A torque motor or a brake warms the air inside each of the two housings on our test table. Each housing has a window for that air, and the window needs a plate that lets it through and keeps fingers and dropped screws out.

Measured from the window's centre: the window is 30 × 14 mm, in a recess 57 × 27 mm and 3 mm deep with 4.5 mm corners. Two M3 threads lie on the long centreline at ±21 mm. Nothing may stand proud of the housing's painted face. The plate carries no load. With two on a table, we need 60 a year.

Flush and unloaded, this is a flat laser-cut plate. 5052 sheet, 3 mm thick, fills the recess's depth and takes the countersunk M3 heads, whose cones go 1.7 mm deep. After cutting it is tumbled to take off the edges, then painted like the housing.

The outline is 56 × 26 mm with 4 mm corners, which leaves 0.5 mm all round for paint and for the recess's tolerance.

Two upright slots, 4 × 12 mm, stand 5 mm to either side of the centre. They fit within the 14 mm window and open about 89 mm². Four millimetres is too narrow for a finger or for an M3 screw's head, and the 6 mm web between the slots stays stiff.

The part in CadQuery (millimetres):

```python
"""Vent plate."""

import cadquery as cq

CLEARANCE = {3: 3.4, 4: 4.5, 5: 5.5, 6: 6.6, 8: 9.0, 10: 11.0}
SINK = 2.24  # head of an ISO 10642 screw, in diameters

PANEL_T = 3
VENT = (56, 26, 4)
VENT_SLOT = (4, 12)
VENT_SLOTS_X = 5
VENT_SCREW_M = 3
VENT_SCREWS = [(-21, 0), (21, 0)]

vent = (
    cq.Workplane("XY")
    .rect(VENT[0], VENT[1])
    .extrude(-PANEL_T)
    .edges("|Z")
    .fillet(VENT[2])
    .faces(">Z")
    .workplane(origin=(0, 0, 0))
    .pushPoints([(-VENT_SLOTS_X, 0), (VENT_SLOTS_X, 0)])
    .slot2D(VENT_SLOT[1], VENT_SLOT[0], 90)
    .cutThruAll()
    .faces(">Z")
    .workplane(origin=(0, 0, 0))
    .pushPoints(VENT_SCREWS)
    .cskHole(CLEARANCE[VENT_SCREW_M], SINK * VENT_SCREW_M, 90)
)

result = vent
```
